Between a gripper's finger plate and its robot coupling stands one central support. Datum: the tool axis at the plate's upper face, z = 0.

- Plate, 5 mm thick: a 10 mm centre hole, and four M4 by 10 countersunk screws coming up from below on a 14 mm radius at 45°. Their heads are flush with the underside.
- Sliding finger clamps on the plate come within 32 mm of the axis.
- Coupling seat at z = 50.5, inside a 37 mm recess 3 mm deep.
- A steel stud is fixed on top: 9.96 mm pilot, 2 mm long, held by an M5 screw that reaches 11.3 mm below the seat.
- A 3 mm pin at y = -15 hangs 7 mm down from the seat and must allow one orientation only.
- Bending at the seat is 8.8 N m with the gripper held level and lifted at 1 g.
- The yearly need is 200.

A 14 mm column has a section modulus of 269 mm³, so 8.8 N m stresses it to 33 MPa. Over its length it tilts by less than 0.003 rad. Plain 6061-T6 is ample.

Flange, column and foot are turned from one bar, which keeps both pilots on one axis and saves two joints. Fillets of 4 mm run the column into its ends.

The foot is 37 mm across and 6 mm thick, and stays well inside the sliding clamps. The M4 screws get 5 mm of thread in it. Two flats, 32 mm apart, take a spanner.

The flange is 36.96 mm across for the recess and 5 mm thick, so the pin passes through and shows 2 mm below. Its single 3.1 mm hole gives the one orientation. The M5 thread goes 14 mm down into the column, where 4.5 mm of metal surrounds it.

CAD program (FreeCAD, mm):

```python
"""Post."""

from math import cos, radians, sin
import FreeCAD as App
import Part
from FreeCAD import Vector

EDGE = 0.3  # broken edges
LEAD_IN = 0.5
PITCH = {2.5: 0.45, 3: 0.5, 4: 0.7, 5: 0.8, 6: 1, 8: 1.25}
ARMS = (0, 90, 180, 270)  # right, back, left, front
FOOT_D, FOOT_H, FOOT_FLATS = 37, 6, 32
POST_D, POST_FILLET = 14, 4
FLANGE_D, FLANGE_T = 37, 5
FOOT_PILOT_D, FOOT_PILOT_H = 10, 3
FOOT_SCREW = 4
FOOT_SCREW_R = 14
FOOT_SCREWS = [(FOOT_SCREW_R * cos(radians(a + 45)), FOOT_SCREW_R * sin(radians(a + 45))) for a in ARMS]
PIN_D = 3
PIN_R = 15
FACE_H = 63.5
DISC_T = 16
RECESS_DEPTH = 3
POST_H = FACE_H - DISC_T + RECESS_DEPTH
STUD_PILOT_D = 10
STUD_PILOT_H = 2
STUD_SCREW = 5
PIN_PLAY = 0.1
STUD_TAP_DEPTH = 14
FIT = 0.04

DOWN = Vector(0, 0, -1)


def tapped(size, depth, top):
    """A blind tapped hole: the thread, and the core hole under it."""
    thread = Part.makeCylinder(size / 2, depth, top, DOWN)
    core = Part.makeCylinder((size - PITCH[size]) / 2, depth + 3 * PITCH[size], top, DOWN)
    return thread.fuse(core)


flange_r, under = (FLANGE_D - FIT) / 2, POST_H - FLANGE_T
foot_r, pilot_r = FOOT_D / 2, (FOOT_PILOT_D - FIT) / 2
section = [
    (0, -FOOT_PILOT_H),
    (pilot_r - EDGE, -FOOT_PILOT_H), (pilot_r, -FOOT_PILOT_H + EDGE),
    (pilot_r, 0),
    (foot_r - EDGE, 0), (foot_r, EDGE),
    (foot_r, FOOT_H - EDGE), (foot_r - EDGE, FOOT_H),
    (POST_D / 2, FOOT_H),
    (POST_D / 2, under),
    (flange_r - EDGE, under), (flange_r, under + EDGE),
    (flange_r, POST_H - EDGE), (flange_r - EDGE, POST_H),
    (0, POST_H),
]
wire = Part.makePolygon([Vector(x, 0, z) for x, z in section + section[:1]])
post = Part.Face(wire).revolve(Vector(0, 0, 0), Vector(0, 0, 1), 360)
corners = [e for e in post.Edges
           if isinstance(e.Curve, Part.Circle) and abs(e.Curve.Radius - POST_D / 2) < 1e-6]
post = post.makeFillet(POST_FILLET, corners)

# spanner flats
for y in (FOOT_FLATS / 2, -FOOT_FLATS * 3 / 2):
    post = post.cut(Part.makeBox(FOOT_D, FOOT_FLATS, 2 * FOOT_H + 1, Vector(-FOOT_D / 2, y, -FOOT_H - 0.5)))

top = Vector(0, 0, POST_H)
post = post.cut(Part.makeCylinder(STUD_PILOT_D / 2, STUD_PILOT_H + EDGE, top, DOWN))
post = post.cut(Part.makeCone(STUD_PILOT_D / 2 + LEAD_IN, STUD_PILOT_D / 2, LEAD_IN, top, DOWN))
post = post.cut(tapped(STUD_SCREW, STUD_TAP_DEPTH, top))

pin_top = Vector(0, -PIN_R, POST_H)
pin_r = (PIN_D + PIN_PLAY) / 2
post = post.cut(Part.makeCylinder(pin_r, FLANGE_T, pin_top, DOWN))
post = post.cut(Part.makeCone(pin_r + LEAD_IN, pin_r, LEAD_IN, pin_top, DOWN))

for x, y in FOOT_SCREWS:
    post = post.cut(Part.makeCylinder(FOOT_SCREW / 2, FOOT_H, Vector(x, y, 0)))

result = post
Part.show(result)
```
